A load-carrying exoskeleton has a 1 mm aluminium back plate, stiffened by two upright rails. Its shoulder straps end on the plate, outboard of the rails, where the plate alone would bend. A piece is needed that holds both strap ends down and takes their pull to the rails.

Datum: midway between the two rail screws, on the plate's wearer side; x across, y up.
- Rail threads: M4 at x = ±52, y = 0, reached through the plate.
- Strap ends: webbing 25 wide and 1.5 thick, with M4 nuts in the plate at x = ±111.7, y = -0.8. On the plate it runs down and outboard, 9° off the y axis.
- Each strap pulls with up to 234 N, at 64° to the plate and upward. The plate can take the part that lies in its own plane.
- Room: a belt's edge lies at y = -5 near the middle and curves away beyond x = ±63; a back pad begins at y = 12. Stay within 20 mm of the plate.
- Ten a year, worn against clothing.

The straps lift the two ends while the rails hold the middle, so this is a beam in bending. Height off the plate is free and height along y is scarce, which calls for a thin web on edge.

The web is 3.5 wide and 12 high. At the rail the moment is at most 234 N x 59.7 mm = 13,970 N mm, over 84 mm³, or 81 with its edges broken: 172 MPa. Aluminium 7075-T6 yields near 500. The moment falls toward the ends, so beyond x = ±88 the web drops to 8.5 high.

The web passes 6 mm above the rail screws, which leaves it uncut; a lug 9 wide and 4 thick reaches down to each screw. At the ends, feet as wide as the webbing stand 1.5 off the plate and clamp it across 23 mm of its width.

Milling from plate suits ten a year and gives web, lugs and feet in one piece. Inside corners have a 3.5 radius for the cutter.

Each strap turns 64° round the upper edge of its foot's underside, which would cut into the webbing under load if it were sharp. It has a 1 mm radius, which runs on round the foot. The other outer edges could catch clothing, so they are broken by 0.5 mm by hand after milling. A chamfer cutter that followed the feet would bite into the screw bosses, which stand flush with their edges.

The part in CadQuery (millimetres):

```python
"""Cross stay. Lies on the back plate between belt and back pad. Its feet clamp the shoulder webbing, whose pull it carries to the spine rails.
The brief's datum lies at y = 225, z = -1 here, and the wearer is toward -z."""

import math
import cadquery as cq

CLEARANCE = {3: 3.4, 4: 4.5, 5: 5.5, 6: 6.6}  # ISO 273 medium
STRAP_W = 25
BUCKLE_BAR = 12.5
PLATE_T = 1
CREASE = 236
LEAN = 5
RAIL_X = 52
RAIL_LOWER_SCREWS = (150, 225)
STAY_Y, STAY_T, STAY_BOSS, STAY_LUG_H = RAIL_LOWER_SCREWS[1] + 6, 3.5, 9, 4  # the cross stay passes beside a screw of each rail, which holds its lug
STAY_H, STAY_END_H, STAY_STEP = 12, 8.5, 88  # its height in the middle and at the ends, and where it steps down
STAY_ROUND = 1  # under its feet, where the webbing turns; all other outer edges are broken by 0.5 by hand
SHOULDER_X = 74
SHOULDER_START = 170
SHOULDER_PATH = [("run", 50), ("roll", 20, 60), ("run", 88), ("roll", 65, 85), ("run", 38), ("roll", 62, 90), ("run", 30),
                 ("roll", 28, 80), ("veer", -9, 380), ("roll", 30, 70), ("run", 36)]
WEBBING_T, WEBBING_SLANT, WEBBING_BEND, WEBBING_HOLES, WEBBING_END = 1.5, 64, 3, (5, 32), 50
SHOULDER_BUCKLE = 10


def polar(radius, angle):
    return radius * math.cos(math.radians(angle)), radius * math.sin(math.radians(angle))


def bearing_of(a, b):
    return math.degrees(math.atan2(b[1] - a[1], b[0] - a[0]))


def shift(x, y, z=0):
    return cq.Location((x, y, z))


def turn(axis, angle):
    return cq.Location((0, 0, 0), axis, angle)


def carried(place, point):
    return (place * shift(*point)).toTuple()[0][:2]


def stations(path):
    """Where a strip stands before each move and after the last: it runs along y, with its width along x."""
    places = [shift(0, 0)]
    for kind, amount, *rest in path:
        radius = math.copysign(rest[0], amount) if rest else 0
        if kind == "run":
            step = shift(0, amount)
        elif kind == "roll":
            step = shift(0, 0, radius) * turn((1, 0, 0), amount) * shift(0, 0, -radius)
        else:
            step = shift(-radius, 0) * turn((0, 0, 1), amount) * shift(radius, 0)
        places.append(places[-1] * step)
    return places


UPPER = shift(0, CREASE) * turn((1, 0, 0), -LEAN)  # the leaning part of the back plate
SHOULDER_ROOT = UPPER * shift(-SHOULDER_X, SHOULDER_START, -PLATE_T - WEBBING_T) * turn((0, 1, 0), 180)
WEBBING_START = SHOULDER_ROOT * stations(SHOULDER_PATH)[-1] * shift(0, BUCKLE_BAR - SHOULDER_BUCKLE)


def webbing_path(run):
    """From the shoulder strap's buckle, under the arm, to the back plate."""
    return [("run", 2), ("roll", WEBBING_SLANT - SHOULDER_PATH[-2][1], 60), ("run", run), ("roll", -WEBBING_SLANT, WEBBING_BEND), ("run", WEBBING_END)]


WEBBING_PATH = webbing_path((-PLATE_T - (WEBBING_START * stations(webbing_path(0))[-1]).toTuple()[0][2]) / math.sin(math.radians(WEBBING_SLANT)))
WEBBING_ANCHOR = WEBBING_START * stations(WEBBING_PATH)[-2]

# the half at -x, mirrored at the end
STAY_SCREW = (-RAIL_X, RAIL_LOWER_SCREWS[1])
STAY_END_SCREW = carried(WEBBING_ANCHOR, (0, WEBBING_HOLES[0]))

face, reach = -PLATE_T, (STRAP_W - STAY_BOSS) / 2
x, y = STAY_END_SCREW
toes = [carried(WEBBING_ANCHOR, (side * reach, WEBBING_HOLES[0])) for side in (-1, 1)]


def web(height):
    """The bent web, from the middle to the end screw."""
    half = STAY_T / 2
    slope = bearing_of(STAY_END_SCREW, (-RAIL_X, STAY_Y))
    mx, my = polar(half, 90 + slope / 2)
    nx, ny = polar(half, 90 + slope)
    return (
        cq.Workplane("XY", origin=(0, 0, face))
        .moveTo(0, STAY_Y + half)
        .lineTo(-RAIL_X, STAY_Y + half)
        .threePointArc((-RAIL_X + mx, STAY_Y + my), (-RAIL_X + nx, STAY_Y + ny))
        .lineTo(x + nx, y + ny)
        .lineTo(x - nx, y - ny)
        .lineTo(-RAIL_X + half * math.tan(math.radians(slope / 2)), STAY_Y - half)
        .lineTo(0, STAY_Y - half)
        .close()
        .extrude(-height)
    )


# full height: web and end boss
stay = web(STAY_H).pushPoints([STAY_END_SCREW]).circle(STAY_BOSS / 2).extrude(-STAY_H)
boss_corners = cq.selectors.BoxSelector((x, y - STAY_BOSS, face - STAY_H), (x + STAY_BOSS, y + STAY_BOSS, face))
stay = stay.edges("|Z").edges(boss_corners).fillet(3.5)

# next to the back plate: web, lug and foot
lug_x, lug_y = STAY_SCREW
base = (
    web(STAY_LUG_H)
    .moveTo(lug_x - STAY_BOSS / 2, STAY_Y)
    .lineTo(lug_x - STAY_BOSS / 2, lug_y - STAY_BOSS / 2 + 4)
    .tangentArcPoint((4, -4))
    .hLine(STAY_BOSS - 8)
    .tangentArcPoint((4, 4))
    .lineTo(lug_x + STAY_BOSS / 2, STAY_Y)
    .close()
    .extrude(-STAY_LUG_H)
    .pushPoints([STAY_END_SCREW])
    .slot2D(STRAP_W, STAY_BOSS, bearing_of(*toes))
    .extrude(-STAY_LUG_H)
)
lug_corners = cq.selectors.BoxSelector((lug_x - STAY_BOSS, lug_y, face - STAY_H), (lug_x + STAY_BOSS, STAY_Y, face))
foot_corners = cq.selectors.BoxSelector((x + STAY_BOSS, y - STAY_BOSS, face - STAY_H), (x + STRAP_W, y + STAY_BOSS, face))
base = base.edges("|Z").edges(lug_corners + foot_corners).fillet(3.5)
stay = stay.union(base)

# lower end, and room for the webbing
stay = stay.cut(
    cq.Workplane("XY", origin=(x - STRAP_W, y - STAY_BOSS, face - STAY_H))
    .box(STRAP_W - STAY_STEP - x, 2 * STAY_BOSS, STAY_H - STAY_END_H, centered=False)
)
stay = stay.cut(
    cq.Workplane("XY", origin=(x, y, face - WEBBING_T))
    .box(STRAP_W + 8, 2 * STAY_BOSS, WEBBING_T, centered=(True, True, False))  # ends where the web is straight
)
stay = stay.faces("|Z").faces(">Z[-2]").edges(">Y").fillet(STAY_ROUND)  # from the upper edge it runs on round the foot

stay = (
    stay.copyWorkplane(cq.Workplane("XY", origin=(0, 0, face)))
    .pushPoints([STAY_SCREW, STAY_END_SCREW])
    .hole(CLEARANCE[4])
)

result = stay.mirror("YZ", union=True)
```
